Grippers are bolted to a palletizing robot through this piece, which turns with the last axis. The datum is the tool face, z 0, on that axis.

Toward the gripper, the pattern is fixed: a 100 mm register, 8 mm deep; twelve M12 on a 200 mm circle; a 10 mm dowel hole 80 mm from the centre, in line with one of the M12. Nothing may stand proud of z 0.

Toward the robot, the reducer's output face lies at z 21, with a 176 mm outside pilot and twelve M10 threads on a 140 mm circle. An O-ring of 100 mm bore lies in that face. The reducer's fixed case begins at z 37.

An air stem of 35 mm passes through the centre, with its 40 mm shoulder at z 21, an O-ring of 31 × 2.5 mm at z 13 to 16 and a lock nut, 52 × 8 mm, below. The reducer's grease must be drainable from beneath.

Loads are 300 kg and 2,400 N m of peak torque. 600 a year.

Both bolt patterns are concentric, so this is a turned disc, in C45 for the sake of its threads, then drilled and tapped.

It is 25 mm thick. The upper 4 mm form a recess that centres on the output's 176 mm pilot, and the M12 threads get two diameters of length. At 250 mm across, 19 mm of metal remains outside them.

The M10 screws go in from the tool side, sunk 11 mm to keep the face clear. They drive by friction: 12 × 45 kN × 0.15 × 70 mm is about 5.7 kN m, over twice the peak torque. They stand outside the O-ring and stay dry.

The register is just deep enough to hide the stem's nut. Above it a 35.1 mm bore seals on the stem's O-ring, and widens to 37 mm at the top so that the ring slides in uncut. A threaded drain opens into the register, 33 mm off centre, beside the nut.

The part in build123d (millimetres):

```python
"""Tool flange."""

from collections import namedtuple
from math import cos, radians, sin, tan
from build123d import *

def polar(radius, angle):
    return radius * cos(radians(angle)), radius * sin(radians(angle))


def circle_of(diameter, count, start=0, skip=()):
    return [polar(diameter / 2, start + 360 * k / count) for k in range(count) if k not in skip]


STOCK = 3
LEAD_IN = 0.8
PITCH = {3: 0.5, 4: 0.7, 5: 0.8, 6: 1, 8: 1.25, 10: 1.5, 12: 1.75, 16: 2, 20: 2.5}
TAP_DRILL = {3: 2.5, 4: 3.3, 5: 4.2, 6: 5, 8: 6.8, 10: 8.5, 12: 10.2, 16: 14, 20: 17.5}
CLEAR = {3: 3.4, 4: 4.5, 5: 5.5, 6: 6.6, 8: 9, 10: 11, 12: 13.5, 16: 17.5, 20: 22}
HEAD = {3: 5.5, 4: 7, 5: 8.5, 6: 10, 8: 13, 10: 16, 12: 18, 16: 24, 20: 30}
PORT = 10
PORT_PITCH = 1
WAYS = {"+X": Vector(1, 0, 0), "-X": Vector(-1, 0, 0), "+Y": Vector(0, 1, 0), "-Y": Vector(0, -1, 0), "+Z": Vector(0, 0, 1), "-Z": Vector(0, 0, -1)}
Cut = namedtuple("Cut", "kind way level spots d depth cored", defaults=(0, 0))


def point_of(cut, spot, deeper=0):
    place = list(spot)
    place.insert("XYZ".index(cut.way[1]), cut.level)
    return Vector(place) - WAYS[cut.way] * deeper


def mouths(cut, deeper=0):
    """A frame at each of a feature's places, with Z out of the metal."""
    return [Location(Plane(point_of(cut, spot, deeper), x_dir=WAYS["+Y" if "X" in cut.way else "+X"], z_dir=WAYS[cut.way])) for spot in cut.spots]


def spun(*profile):
    """A solid of revolution about Z from (radius, z) corners."""
    with BuildPart() as part:
        with BuildSketch(Plane.XZ):
            Polygon(*profile, align=None)
        revolve(axis=Axis.Z)
    return part.part


def ring(outside, inside, low, high):
    return spun((inside / 2, low), (outside / 2, low), (outside / 2, high), (inside / 2, high))


def room_of(cut):
    """The metal that a feature takes away, at its own origin."""
    if cut.kind == "flat":
        return Solid.make_box(*cut.d, 2 * STOCK, Plane((-cut.d[0] / 2, -cut.d[1] / 2, 0)))
    if cut.kind == "face":
        return ring(cut.d + 10, 0, 0, 2 * STOCK)
    r, floor = cut.d / 2, -cut.depth
    if cut.kind == "seat":
        return spun((0, floor), (r, floor), (r, -LEAD_IN), (r + LEAD_IN, 0), (0, 0))
    if cut.kind == "tap":
        core, drilled = TAP_DRILL[cut.d] / 2, floor - 3 * PITCH[cut.d]
        return spun((0, drilled - core * tan(radians(20))), (core, drilled), (core, floor), (r, floor), (r, 0), (0, 0))
    if cut.kind == "port" and cut.cored:
        core = (cut.d - PORT_PITCH) / 2
        return spun((0, -cut.cored), (core, -cut.cored), (core, floor), (r, floor), (r, 0), (0, 0))
    if cut.kind == "dowel":
        return spun((0, floor - 2 - r * tan(radians(20))), (r - 0.15, floor - 2), (r - 0.15, floor), (r, floor), (r, 0), (0, 0))
    return ring(cut.d, 0, floor, 0)


def machine(*cuts):
    """Takes these features out of the part that is being built."""
    if cuts:
        add([at * room for cut, room in zip(cuts, map(room_of, cuts)) for at in mouths(cut)], mode=Mode.SUBTRACT)


def screw_holes(way, level, spots, size, through, sunk=0):
    """Clearance holes, with a counterbore or spot face if they are sunk."""
    holes = [Cut("drill", way, level, spots, CLEAR[size], through)]
    return [Cut("sink", way, level, spots, int(HEAD[size] + 2), sunk), *holes] if sunk else holes


def fixture_holes(top, bottom, *spots):  # they hold a wide piece on the mill's plate
    return Cut("fixture", "+Z", top, spots, 7, top - bottom)


def ports(way, level, spots, through):
    return Cut("port", way, level, spots, PORT, through)


def machined(blank, *cuts):
    with BuildPart() as part:
        add(blank)
        machine(*cuts)
    return part.part


Turned = namedtuple("Turned", "outside inside", defaults=((),))


def contour(steps, bore=False):
    """The (radius, z) corners of steps of (diameter, z where the step ends), with a lead-in at each end that isn't a cone.

    A third size makes the step a cone that ends at that diameter.
    """
    points, z = [], 0
    for diameter, end, *cone in steps:
        points += [corner for corner in ((diameter / 2, z), ((cone or [diameter])[0] / 2, end)) if corner not in points]
        z = end
    lead = LEAD_IN if bore else -LEAD_IN
    (first, _), (last, _) = points[0], points[-1]
    return [*([(first + lead, 0), (first, LEAD_IN)] if first and len(steps[0]) == 2 else points[:1]), *points[1:-1],
            *([(last, z - LEAD_IN), (last + lead, z)] if last and len(steps[-1]) == 2 else points[-1:])]


def turned(shape, *cuts):
    inside = contour(shape.inside, bore=True) if shape.inside else [(0, 0), (0, shape.outside[-1][1])]
    return machined(spun(*contour(shape.outside), *inside[::-1]), *cuts)


Reducer = namedtuple("Reducer", "flange thick body spigot deep output height bore passage case_ring out_ring case_screw case_bolts out_screw out_bolts")
WRIST_REDUCER = Reducer(flange=262, thick=20, body=218, spigot=214, deep=8, output=176, height=69, bore=86, passage=86, case_ring=219, out_ring=100,
                        case_screw=10, case_bolts=circle_of(240, 12, 15, skip=(2, 3)), out_screw=10, out_bolts=circle_of(140, 12, 15))
STEM_THREAD = 35
FLANGE_THICK, REGISTER, REGISTER_DEEP, TOOL_DOWEL = 25, 100, 8, [(80, 0)]
TOOL_FLANGE = Turned([(250, FLANGE_THICK)], [(REGISTER, REGISTER_DEEP), (STEM_THREAD + 0.1, FLANGE_THICK - 6.5), (STEM_THREAD + 0.1, FLANGE_THICK - 4, 37),
                                             (WRIST_REDUCER.output, FLANGE_THICK)])
WRIST_DRAIN = ports("-Z", REGISTER_DEEP, [(0, -33)], FLANGE_THICK - 4 - REGISTER_DEEP)
FLANGE_BOLTS = screw_holes("-Z", 0, WRIST_REDUCER.out_bolts, 10, FLANGE_THICK - 4, 11)
TOOL_FLANGE_CUTS = [*FLANGE_BOLTS, Cut("thread", "-Z", 0, circle_of(200, 12), 12, FLANGE_THICK), Cut("dowel", "-Z", 0, TOOL_DOWEL, 10, 10),
                    fixture_holes(FLANGE_THICK, 0, *circle_of(220, 4, 45)), WRIST_DRAIN]

result = turned(TOOL_FLANGE, *TOOL_FLANGE_CUTS)
```
